Four of these hold two 4 mm thick motor plates 88 mm apart in a robot's forearm, at x = ±9, y = 18.2 mm and x = ±20.6, y = -10.1 mm from its axis, and we need 200 a year. A push on a fingertip and the weight above load each with up to about 165 N along its length and 7 N across it, and both plates must come off from their outer faces, where nothing may stand proud. A ring wall of 27.5 mm inner radius surrounds them at the lower plate, and flexible cord liners run in between them. Motors of 13 mm diameter hang 52 mm down from the upper plate; the nearest two have their axes at x = ±6.89, y = 27.65 mm.

The spacing fixes the length at 88 mm; only the thickness is mine to choose. I take 6 mm bright 6061 bar, so the outside needs no cutting: it is faced, chamfered by 0.3 mm and tapped at both ends. The outer pair stand 22.9 mm from the axis, so 6 mm leaves 1.6 mm to the ring wall and most of the room to the liners. The motors are nearer: two of them stand 9.68 mm, axis to axis, from the pair at y = 18.2 mm, and 9.68 - 6.5 - 3 leaves 0.18 mm. The next thicker bar, of 8 mm, would foul them.

Both ends carry an M3 thread 9 mm deep. A 10 mm countersunk screw through a 4 mm plate lies flush and grips 6 mm of it.

The tapped end is the weakest section. There 165 N make about 8 MPa, and 7 N on half the length bend it with 7 x 44 / 19.9 = 15 MPa. Together that is 23 MPa, little for this alloy.

CAD program (FreeCAD, mm):

```python
"""Long pillar, drawn on its own axis, with z = 0 on the lower plate and z up to the upper one."""

import FreeCAD as App
import Part
from FreeCAD import Vector

PITCH = {1.6: 0.35, 2: 0.4, 2.5: 0.45, 3: 0.5, 4: 0.7}
LEAD_IN = 0.3
STROKE = 40
SLEEVE = (7.6, 22)
PLATE_T = 4
DECK_TOP = -20
UPPER_TOP = DECK_TOP - PLATE_T - SLEEVE[1] - STROKE
LOWER_TOP = -178
PILLAR_D = 6


def tapped(body, at, along, d, depth):
    """A blind thread, and its core hole two pitches deeper."""
    core, floor = (d - PITCH[d]) / 2, depth + 2 * PITCH[d]
    body = body.cut(Part.makeCylinder(d / 2, depth, at, along))
    return body.cut(Part.makeCylinder(core, floor, at, along))


PILLAR_THREAD = 9
length = UPPER_TOP - PLATE_T - LOWER_TOP

r = PILLAR_D / 2
part = Part.makeCylinder(r, length)
part = part.makeChamfer(LEAD_IN, [e for e in part.Edges if isinstance(e.Curve, Part.Circle)])
part = tapped(part, Vector(0, 0, 0), Vector(0, 0, 1), 3, PILLAR_THREAD)
part = tapped(part, Vector(0, 0, length), Vector(0, 0, -1), 3, PILLAR_THREAD)

result = part
Part.show(result)
```
